In an etching machine, two pairs of rollers wipe ferric chloride off flat circuit boards as they pass. Each roller needs a soft covering.

- Cover a PVC tube of 26 mm outside diameter and 176 mm length. At each end a plug flange, 24.4 mm across, adds 2 mm.
- Measure 31.5 mm across when fitted, since the conveyor's other rollers have that diameter and turn at the same speed.
- Wipe boards up to 150 mm wide and 0.8 to 2.0 mm thick, which may lie up to 13 mm off the middle.
- The upper roller presses with its weight, about 2.6 N.
- A jammed board can put 0.6 N m on one roller; the covering should not turn on its tube.
- Stay between rails 196 mm apart.
- Work in ferric chloride at 40 °C, and in water when the machine is rinsed.
- Four per machine, 240 a year.

EPDM withstands ferric chloride, as most common rubbers do, and it is soft enough to follow a board under a light roller. It is sold as ground roller tube, so the sleeve only has to be cut to length and needs no mould.

The stock is 31 mm across with a 2.8 mm wall, so its bore is 25.4 mm. Pushed onto the 26 mm tube it stretches by 2.4% and grips without adhesive. The rubber keeps its volume, so the outside grows to √(26² + 31² − 25.4²) = 31.5 mm, the diameter of the other rollers. The size given for the outside is this fitted one.

The length of 180 mm covers the tube and both flanges. A board 150 mm wide and 13 mm off the middle reaches 88 mm to one side, still within the sleeve's 90 mm. Each rail stays 8 mm away.

A jam pulls at the surface with 0.6 / 0.01575 = 38 N. Whether the stretch alone holds against that is to be tested.

CAD program (build123d, mm):

```python
"""Squeeze sleeve."""

from build123d import *

CUT = Mode.SUBTRACT
ROLLER_D = 31.5
WHEELS = 6
WHEEL_PITCH = 30
ROD_L = WHEELS * WHEEL_PITCH
NIP_L = ROD_L
SLEEVE_D, SLEEVE_T = 31, 2.8  # free; stretched on its tube of 26, it is 31.5 across like the wheels
SLEEVE_BORE = SLEEVE_D - 2 * SLEEVE_T


def disc(d, z0, z1, mode=Mode.ADD):
    """A cylinder on the axis of the open part."""
    with Locations((0, 0, (z0 + z1) / 2)):
        Cylinder(d / 2, abs(z1 - z0), mode=mode)


outside = ROLLER_D
bore = SLEEVE_BORE
length = NIP_L

with BuildPart() as tube:
    disc(outside, 0, length)
    disc(bore, 0, length, CUT)

result = tube.part
```
